Please design one motor gear that serves two small gearboxes in a cleaning robot, two of each per robot. That makes 120,000 gears a year.

Both motors have a knurled 2 mm steel shaft. Measured from the motor's front face, a boss 6.4 mm across ends at 1.5 mm. In the wheel drive the shaft ends at 7.0 mm and the mating teeth lie from 2.4 to 6.0 mm. In the brush drive it ends at 6.8 mm and the teeth lie from 4.0 to 6.5 mm.

Both mating gears are nylon, module 0.5, 20° pressure angle, 42 teeth with a profile shift of -0.3, at a centre distance of 13.5 mm. The wheel drive is the harder case: 6.5 mN m at 4,500 rpm, and 18 mN m at stall. The gears run greased, and should be quiet.

The centre distance leaves 12 teeth: 2 × 13.5 / 0.5 - 42. So few teeth would be undercut at the root. A shift of +0.3 just prevents that, since 1 - 12/17 = 0.29, and it balances the mating gear's -0.3.

A length of 4.5 mm lets one part serve both drives. Set at 2.2 mm from the motor's face it covers the wheel drive's teeth, and at 2.3 mm the brush drive's. Both places clear the boss and stay on the shaft.

The bore is 1.96 mm, a press fit on the knurled shaft, with 1.5 mm of wall under the tooth roots. At stall the tooth force is 18 / 3 = 6 N, which bends a tooth with roughly 11 MPa.

Acetal carries that easily, and runs quietly and with little wear against nylon. The gear is injection moulded with a pin gate on its face, clear of the teeth, and needs no machining.

The part in CadQuery (millimetres):

```python
"""Pinion."""

import math
import cadquery as cq

PINION, SHIFT = 12, 0.3
FIRST = (0.5, 42)


def polar(r, turn):
    return r * math.cos(math.radians(turn)), r * math.sin(math.radians(turn))


def teeth(module, count, shift=0):
    """Involute teeth of 20 degrees, the first on +x, thinned for a backlash of 0.2 module in the pair."""
    pressure, pitch = math.radians(20), module * count / 2
    base, tip, root = pitch * math.cos(pressure), pitch + module * (1 + shift), pitch - module * (1.25 - shift)
    involute = lambda angle: math.tan(angle) - angle
    half = lambda r: math.degrees((math.pi / 2 + 2 * shift * math.tan(pressure) - 0.1) / count + involute(pressure) - involute(math.acos(min(base / r, 1))))
    middle = 0.6 * base + 0.4 * tip
    outline = cq.Workplane("XY").moveTo(*polar(base, -half(base)))
    for k in range(count):
        turn = 360 * k / count
        following = turn + 360 / count - half(base)
        outline = (
            outline
            .threePointArc(polar(middle, turn - half(middle)), polar(tip, turn - half(tip)))
            .lineTo(*polar(tip, turn + half(tip)))
            .threePointArc(polar(middle, turn + half(middle)), polar(base, turn + half(base)))
            .lineTo(*polar(root, turn + half(base)))
            .lineTo(*polar(root, following))
        )
        if k < count - 1:
            outline = outline.lineTo(*polar(base, following))
    return outline.close()


shaft = 2

result = (
    teeth(FIRST[0], PINION, SHIFT)
    .moveTo(0, 0)
    .circle((shaft - 0.04) / 2)
    .extrude(4.5)
)
```
